A thin steel plunger is pushed outward by a coil spring, and this collar passes the spring's force to it. The force is 1.0 N at rest and 1.5 N with the plunger pressed in.

Take the rear shoulder of the plunger's neck as datum. The neck is Ø2.2 and 1.6 mm long. Behind it the plunger is Ø2.98, ahead of it Ø2.6, so nothing rigid and closed can slip on from either end. The spring arrives from behind at the datum, with 4.0 mm outside diameter and 0.3 mm wire.

The collar travels 2 mm with the plunger at every pick, so grams matter. It works in indoor air up to 35 °C and stays on for the plunger's life. Plan for 5,000 a year.

Since both neighbours of the neck are larger than the neck, the collar is moulded in place. PA6 fills the groove completely and needs no split, clip or glue.

The spring drives it forward against the Ø2.6 shoulder. That ring has π/4 × (2.6² - 2.2²) = 1.5 mm², so 1.5 N gives 1 MPa, which PA6 carries easily.

The rear rim is Ø4.4 and 0.5 mm thick. It reaches 0.2 mm past the spring all round, so the end coil stays fully supported if it sits slightly off centre. From the rim the outside tapers to Ø3.2 at the front. That sheds weight where the spring doesn't need it, and lets the mould draw off forward.

The model, in CadQuery:

```python
"""Plunger collar."""

import cadquery as cq

NECK_D = 2.2
COLLAR_D, COLLAR_NOSE_D, COLLAR_L, COLLAR_RIM = 4.4, 3.2, 1.6, 0.5


def half_section(*corners):
    """The section of a round piece through corners (diameter, z)."""
    return cq.Workplane("XZ").polyline([(d / 2, z) for d, z in corners]).close()


collar = half_section(
    (NECK_D, 0),
    (COLLAR_D, 0),
    (COLLAR_D, COLLAR_RIM),
    (COLLAR_NOSE_D, COLLAR_L),
    (NECK_D, COLLAR_L),
).revolve(360, (0, 0, 0), (0, 1, 0))

result = collar
```
